A small wash pump in a pool cleaner is driven by belt from the main motor. We need the pulley on the pump's shaft.

- The motor turns at 2,900 rpm in both directions, with a pulley of 26 pitch diameter. The pump should run at about 2,500 rpm.
- The belt is an endless round one, 3 mm, polyurethane, stretched on. The shafts are 62 apart.
- The pump's shaft ends in a knurled stub, 5 across and 9 long, with a shoulder at its root. The belt runs over the stub's middle.
- The pump's bearing has a flange that ends 0.2 short of that shoulder.
- The deck lies 26 below the shaft.

The pump takes 0.03 N m. All of it runs under pool water. No key or screw, please: the line has a hand press. 20,000 a year.

The speed fixes the size: 26 × 2,900 / 2,500 is about 30 pitch diameter, which gives 2,513 rpm. The belt then pulls with only 0.03 / 0.015 = 2 N more on one side than on the other, so a light acetal moulding will do, and it does not corrode.

The pulley is 33 across and 9 wide, the stub's full length. Its 4.92 bore presses on the 5 mm knurls, which carry the torque without a key.

The groove has a rounded bottom for the 3 mm belt and walls that open outward, so the belt finds its way in when it is stretched on. It runs all round, so two slides form it.

Both faces are cored out between hub and rim, down to a web of about 2.3 mm. That keeps the wall even, so the pulley stays round and runs true.

CAD program (CadQuery, mm):

```python
"""Wash pulley."""

import cadquery as cq

WASH_STUB = 5
BELT_D = 3
WASH_PULLEY = 30
PULLEY_W = 9


def ring_pocket(r0, r1, start, end):
    """Cores a wheel out between hub and rim."""
    return (
        cq.Workplane("XZ")
        .polyline([(r0, start), (r1, start), (r1 - 0.15, end), (r0 + 0.15, end)])
        .close()
        .revolve(360, (0, 0, 0), (0, 1, 0))
    )


def pulley(pitch_d, hub):
    r = pitch_d / 2
    groove = (
        cq.Sketch()
        .polygon([
            (r - BELT_D / 2, -1.3),
            (r + BELT_D, -2.3),
            (r + BELT_D, 2.3),
            (r - BELT_D / 2, 1.3),
            (r - BELT_D / 2, -1.3),
        ])
        .vertices("<X")
        .fillet(1.45)
    )
    body = (
        cq.Workplane("XY")
        .circle((pitch_d + BELT_D) / 2)
        .extrude(PULLEY_W / 2, both=True)
        .cut(cq.Workplane("XZ").placeSketch(groove).revolve(360, (0, 0, 0), (0, 1, 0)))
    )
    for face in (-PULLEY_W / 2, PULLEY_W / 2):
        body = body.cut(ring_pocket(hub / 2, r - 4, face, face / 4))
    return body


p = pulley(WASH_PULLEY, WASH_STUB + 5)
p = p.cut(cq.Workplane("XY").circle((WASH_STUB - 0.08) / 2).extrude(PULLEY_W, both=True))

result = p
```
